- Rear cover of a camera pod that tilts on an outdoor robot; two pods, 400 covers a year.
- Datum: the pod's axis. The tilt axis lies 110 mm ahead of the tube's end.
- The tube is round above with a 67 mm radius. Its sides run straight down to z = -35, then slant in to a flat belly at z = -68, 80 mm wide between sharp corners. All four lower corners are rounded with a 10.5 mm radius.
- M4 threads in the tube's end: (±53, 26) and (±49, -45).
- A soft gasket, about 7 mm wide, goes between. Rings of 8 mm diameter round the screws hold the gap at 1 mm. Nothing on the tube keeps the gasket from sliding inward.
- Without this cover, each pod is nose-heavy about the tilt axis, by over 1 N m when level. The tilt drive, which turns both pods, is rated for 12 N m. Mass still counts, as the robot carries it high up.
- IP55; when the camera looks straight up, this end points down. Staff open it with a hex key.

The gasket needs a flat, stiff rim, and the robot wants little mass so high up. Milled from 6061 plate, the cap can have both: a rim 8.5 mm wide and a back only 3 mm thick. The pocket between them takes out about 0.6 kg. Left in, some 120 mm behind the tilt axis, that metal would balance 0.7 N m of the pod's heavy nose. Without it the two pods load the tilt drive with 1.4 N m more, which its 12 N m can bear.

The outline is the tube's own, 23 mm long, with a 6 mm radius round the back edge. A raised spigot, 1 mm high like the gap, fits inside the gasket and stops it from sliding inward.

The rim widens round the four screws. Their heads sit 12 mm deep in 7.5 mm counterbores, out of the way but open to a hex key. Two set-ups finish the part, so 400 a year need no mould or die. Tumbling and powder coat follow.

CAD program (OpenSCAD, mm):

```openscad
// Pod cap.

$fn = 96;

eps = 0.01;
ARC_FN = 240;
SIDES = [1, -1];
CLEAR_M4 = 4.5;
SEAL_GAP = 1;
BULGE = 0.3;
POD_R = 67;
POD_KNEE = -35;
POD_BOTTOM = -68;
POD_BOTTOM_HALF = 40;
POD_CORNER_R = 10.5;
POD_CAP_L = 23;
POD_CAP_R = 6;
POD_CAP_T = 3;
POD_CAP_SEAT = 11;
POD_LAND = 7;         // width of the gasket's land round the spigot
POD_LAND_BOSS = 7.5;  // the land's radius round each screw
POD_CAP_WALL = 8.5;   // the rim's width
POD_SCREWS = [for (s = SIDES, p = [[53, 26], [49, -45]]) [s * p[0], p[1]]];

// An outline from its +x half.
function both_sides(points) = concat(
    points,
    [for (i = [len(points) - 1 : -1 : 0]) [-points[i][0], points[i][1]]]
);

// The unit normal to the left of the line from a to b.
function left(a, b) = let (d = b - a) [-d[1], d[0]] / norm(d);

// The corner q of the line a, q, b, with the line moved to its left.
function shifted(a, q, b, by) =
    let (m = left(a, q), n = left(q, b))
    q + (m + n) * by / (1 + m * n);

// The four lower corners of the pod's section, moved inwards.
function pod_corners(inset) =
    let (
        bottom = [POD_BOTTOM_HALF, POD_BOTTOM],
        knee = [POD_R, POD_KNEE]
    )
    both_sides([
        shifted([0, POD_BOTTOM], bottom, knee, inset),
        shifted(bottom, knee, [POD_R, 0], inset)
    ]);

// Sketches lie in x and z at this y, and extrude towards -y.
module across_y(y) {
    translate([0, y, 0])
        rotate([90, 0, 0])
            children();
}

// Round above, with straight sides and a flat belly; its corners are sharp.
module pod_section(inset = 0) {
    hull() {
        circle(POD_R - inset, $fn = ARC_FN);
        polygon(pod_corners(inset));
    }
}

// What lies this far inside the gasket, which widens round each screw.
module inside_land(by, radius) {
    offset(r = radius)
        difference() {
            pod_section(POD_LAND + by + radius);
            for (p = POD_SCREWS)
                translate(p)
                    circle(POD_LAND_BOSS + by + radius);
        }
}

// Places the gasket; it is as high as the gap, and clears the tube's end.
module pod_spigot() {
    inside_land(BULGE, 3.5 - BULGE);
}

module cap_pocket() {
    inside_land(POD_CAP_WALL - POD_LAND, 5.5);
}

// A disc as thick as the cap, with its outer edge rounded.
module cap_disc(r) {
    rotate_extrude()
        polygon(concat(
            [[0, 0]],
            [for (i = [0 : 24])
                let (a = i * 90 / 24)
                [r - POD_CAP_R + POD_CAP_R * sin(a), POD_CAP_R * (1 - cos(a))]],
            [[r, POD_CAP_L], [0, POD_CAP_L]]
        ));
}

module cap_body() {
    hull() {
        cap_disc(POD_R, $fn = ARC_FN);
        for (p = pod_corners(POD_CORNER_R))
            translate(p)
                cap_disc(POD_CORNER_R);
    }
}

module cap() {
    difference() {
        union() {
            across_y(POD_CAP_L)
                cap_body();
            across_y(eps)
                linear_extrude(SEAL_GAP + eps)
                    pod_spigot();
        }

        across_y(POD_CAP_L - POD_CAP_T)
            linear_extrude(POD_CAP_L - POD_CAP_T + SEAL_GAP + eps)
                cap_pocket();

        across_y(POD_CAP_L + eps)
            for (p = POD_SCREWS)
                translate(p) {
                    cylinder(d = CLEAR_M4, h = POD_CAP_L + 2 * eps);
                    cylinder(d = 7.5, h = POD_CAP_L - POD_CAP_SEAT + eps);
                }
    }
}

cap();
```
